In a rack and pinion actuator the teeth try to push the rack off the pinion. A shoe between the rack's flat back and the cylinder wall has to hold it there.

- Cylinder: 30 mm bore, polished hard anodising, greased
- Rack back: flat, 14 mm wide, 12 mm from the bore axis
- Two 2 mm spring pins stand 1.8 mm out of the rack, 34 mm apart; they must never reach the bore
- Parting force 257 N; stroke 18.85 mm
- The rack may move away from the pinion by no more than 0.03 mm
- Pistons leave 39.3 mm of length
- It also carries two magnets, 8 × 1.5 mm, 11 mm apart along the stroke, for switches outside the wall

Output is 10,000 a year, at 0 to 60 °C.

Acetal slides well on greased anodising and moulds to shape with its pockets, so no machining follows.

The running face has a diameter of 29.97 mm, which leaves 0.015 mm to the bore on the radius. It is 38.5 mm long and 14 wide. Less the grease grooves, about 500 mm² carry 257 N, a mean of 0.51 MPa. The two cross grooves are 0.7 mm deep in the middle, run out before the edges and hold grease.

The mould parts along the edges of the running face, so no flash line crosses it. The sides above draft by 1 degree.

The magnets lie in pockets 8.2 mm wide and 1.6 deep that open toward the rack. Its back shuts them in, and no glue is needed. About 0.8 mm of plastic stays between pocket and running face. The pin holes are blind, 2 mm deep, so that a pin can't walk out into the cylinder wall.

CAD program (OpenSCAD, mm):

```openscad
// Slider. A shoe that carries the teeth's parting force from the rack's back into the bore; the origin lies on the bore's axis.

$fn = 96;
eps = 0.01;

BORE = 30;
RACK_W = 14;
RACK_BACK = -12;
PIN_D = 2;
PIN_L = 4;
PIN_DEPTH = 2.2;
PIN_SPACING = 34;  // beyond the teeth, where the rack has its full depth
SLIDER_L = 38.5;
SLIDER_W = RACK_W;
SLIDER_D = BORE - 0.03;  // it lies on the bore, with 0.015 to spare on the radius
SLIDER_DRAFT = 1;
SLIDER_HOLE_DEPTH = PIN_L - PIN_DEPTH + 0.2;  // blind, so that no pin can walk into the bore
SLIDER_PARTING = -sqrt(pow(SLIDER_D, 2) - pow(SLIDER_W, 2)) / 2;  // the edge of its running face
GREASE_GROOVE_R = 1.5;
GREASE_GROOVE_DEPTH = 0.7;
GREASE_GROOVE_SPACING = 26;
MAGNET_D = 8;
MAGNET_T = 1.5;
MAGNET_SPACING = 11;  // one north up, one south up: their field runs along the stroke
MAGNET_POCKET_D = MAGNET_D + 0.2;
MAGNET_POCKET_DEPTH = MAGNET_T + 0.1;

module running_face_profile(steps = 32) {
    half_angle = asin(SLIDER_W / SLIDER_D);
    polygon([
        for (i = [0 : steps])
            let (a = half_angle * (2 * i / steps - 1))
            SLIDER_D / 2 * [sin(a), -cos(a)]
    ]);
}

module body() {
    height = RACK_BACK - SLIDER_PARTING;
    inset = 2 * height * tan(SLIDER_DRAFT);
    hull() {
        rotate([90, 0, 90])
            linear_extrude(SLIDER_L, center = true)
                running_face_profile();
        translate([0, 0, SLIDER_PARTING])
            linear_extrude(height, scale = [1 - inset / SLIDER_L, 1 - inset / SLIDER_W])
                square([SLIDER_L, SLIDER_W], center = true);
    }
}

module hole(d, depth) {
    translate([0, 0, RACK_BACK - depth])
        cylinder(d = d, h = depth + eps);
}

difference() {
    body();
    for (side = [-1, 1]) {
        translate([side * GREASE_GROOVE_SPACING / 2, 0, GREASE_GROOVE_DEPTH - GREASE_GROOVE_R - SLIDER_D / 2])
            rotate([90, 0, 0])
                cylinder(r = GREASE_GROOVE_R, h = SLIDER_W, center = true);
        translate([side * PIN_SPACING / 2, 0, 0])
            hole(PIN_D, SLIDER_HOLE_DEPTH);
        translate([side * MAGNET_SPACING / 2, 0, 0])  // the rack's back shuts the magnets in
            hole(MAGNET_POCKET_D, MAGNET_POCKET_DEPTH);
    }
}
```
